The side of a field rover's watertight tub carries two wheel drives and the frame. Four a year. Datum: outer face, mid-length, tub's underside; inboard is negative.

- Joins, watertight and for good, a 3 mm aluminium shell whose outside runs from 181 mm either side of the middle at height 0 to 264 mm at height 83, then upright to 223.
- A 30 x 30 frame rail rests at height 185, its inner face at -25. Four M6 screws enter it at height 200, at ±115 and ±235 along; allow a 2 mm shim.
- A foam lid seal lands at height 223, between -22 and -36.
- Drives at ±170 along, height 50: a 46 mm pilot, four M6 on a 60 mm circle at 45°, two M4 on a 58 mm circle 22.5° either side of upright. An 80 mm flange outside seals on the wall; a 72 mm mount lies inside.
- Each wheel: 343 N upward, 38 mm outboard; 240 N sideways, 125 mm below its axle.
- Mud and rain.

The wall has to be a drive plate, a shelf for the rail and a sealing edge, and it must join an aluminium shell watertight, which calls for a weld. One sheet of 3 mm 5052 does all three with two bends. It rises to 185 mm, turns inboard as a ledge under the rail, then rises again to 223 mm. That last upstand has its outer face at -27, which leaves the 2 mm for shims, and its edge meets the lid seal.

Laser cutting gives the outline and every hole in the flat, so the drive patterns keep their places without a drilling jig. The lower corners are rounded to follow the shell's bends. The pilot holes are 46.3 mm, a loose fit on 46.

A wheel's 343 N at 38 mm and 240 N at 125 mm add up to 43 N m. The flange outside and the mount inside clamp the sheet between them, so it is spread over a 72 mm circle and not taken at the screws alone. The wall stays flat there for the flange's seal.

CAD program (build123d, mm):

```python
"""Side wall."""

import math
from build123d import *

SIDES = (-1, 1)
CLEAR = {3: 3.4, 4: 4.5, 5: 5.5, 6: 6.6}  # clearance holes, ISO 273
PROFILE = 30
FRAME_W = 380
RAIL_TOP = 290
RAIL_Z = RAIL_TOP - PROFILE / 2
SIDE_RAIL_X = (FRAME_W - PROFILE) / 2
WALL, WALL_R = 3, 4
TUB_W, TUB_L, BEVEL = 370, 528, 83
TUB_Z = 75  # ground clearance
LEDGE_H, BOLT_H = RAIL_TOP - PROFILE - TUB_Z, RAIL_Z - TUB_Z  # the frame sits on the ledges
RAIL_FACE_X = SIDE_RAIL_X - PROFILE / 2
SHIM_T = 2
COAMING_H, COAMING_X = 223, RAIL_FACE_X - SHIM_T  # the walls rise inside the frame to the lid's gasket
SIDE_BOLTS_Y = (-235, -115, 115, 235)
SHELL_FOLD = [(-TUB_L / 2, COAMING_H), (-TUB_L / 2, BEVEL), (BEVEL - TUB_L / 2, 0), (TUB_L / 2 - BEVEL, 0), (TUB_L / 2, BEVEL), (TUB_L / 2, COAMING_H)]
SIDE_FOLD = [(0, 0), (0, LEDGE_H), (COAMING_X - TUB_W / 2, LEDGE_H), (COAMING_X - TUB_W / 2, COAMING_H)]
TYRE_D = 250
WHEELBASE = 340
AXLE_Z = TYRE_D / 2
WALL_HOLE = 46.3
MOUNT_PCD = 58
MOUNT_SPREAD = 22.5
FLANGE_PCD = 60
BOLTS_FROM = 45


def folded(plane, face, thickness, radius):
    """The section of a bent sheet; the metal lies to the left of the line along one face."""
    line = [Vector(p) for p in face]
    lefts = [Vector(0, 0, 1).cross(b - a).normalized() for a, b in zip(line, line[1:])]
    pairs = list(zip([lefts[0], *lefts], [*lefts, lefts[-1]]))
    back = [p + (a + b) * (thickness / (1 + a.dot(b))) for p, (a, b) in zip(line, pairs)]
    with BuildSketch(plane) as section:
        Polygon(*[(p.X, p.Y) for p in line + back[::-1]], align=None)
        for p, q, (a, b) in list(zip(line, back, pairs))[1:-1]:
            outer, inner = (p, q) if a.cross(b).Z > 0 else (q, p)
            fillet(section.vertices().sort_by_distance(outer)[0], radius + thickness)
            fillet(section.vertices().sort_by_distance(inner)[0], radius)
    return section.sketch


def bolt_circle(pcd, count=4, start=BOLTS_FROM):
    return [(pcd / 2 * math.cos(a), pcd / 2 * math.sin(a)) for a in (math.radians(start + 360 * k / count) for k in range(count))]


def mount_screws():
    return [bolt_circle(MOUNT_PCD, 1, s * MOUNT_SPREAD)[0] for s in SIDES]


def side_outline(top):
    """A side wall seen from outside, up to a height."""
    with BuildSketch() as outline:
        Polygon((-TUB_L / 2, top), *SHELL_FOLD[1:-1], (TUB_L / 2, top), align=None)
        fillet(outline.vertices().filter_by_position(Axis.Y, 0, BEVEL), WALL_R + WALL)
        with Locations(*[(s * WHEELBASE / 2, AXLE_Z - TUB_Z) for s in SIDES]):
            Circle(WALL_HOLE / 2, mode=Mode.SUBTRACT)
            with Locations(*bolt_circle(FLANGE_PCD)):
                Circle(CLEAR[6] / 2, mode=Mode.SUBTRACT)
            with Locations(*[(across, up) for up, across in mount_screws()]):
                Circle(CLEAR[4] / 2, mode=Mode.SUBTRACT)
    return outline.sketch


with BuildPart() as wall:
    extrude(folded(Plane.XZ, SIDE_FOLD, WALL, WALL_R), TUB_L / 2, both=True)
    extrude(Plane.YZ * side_outline(COAMING_H), PROFILE, both=True, mode=Mode.INTERSECT)
    with Locations(Plane.YZ), Locations(*[(y, BOLT_H) for y in SIDE_BOLTS_Y]):
        Hole(CLEAR[6] / 2)

result = wall.part
```
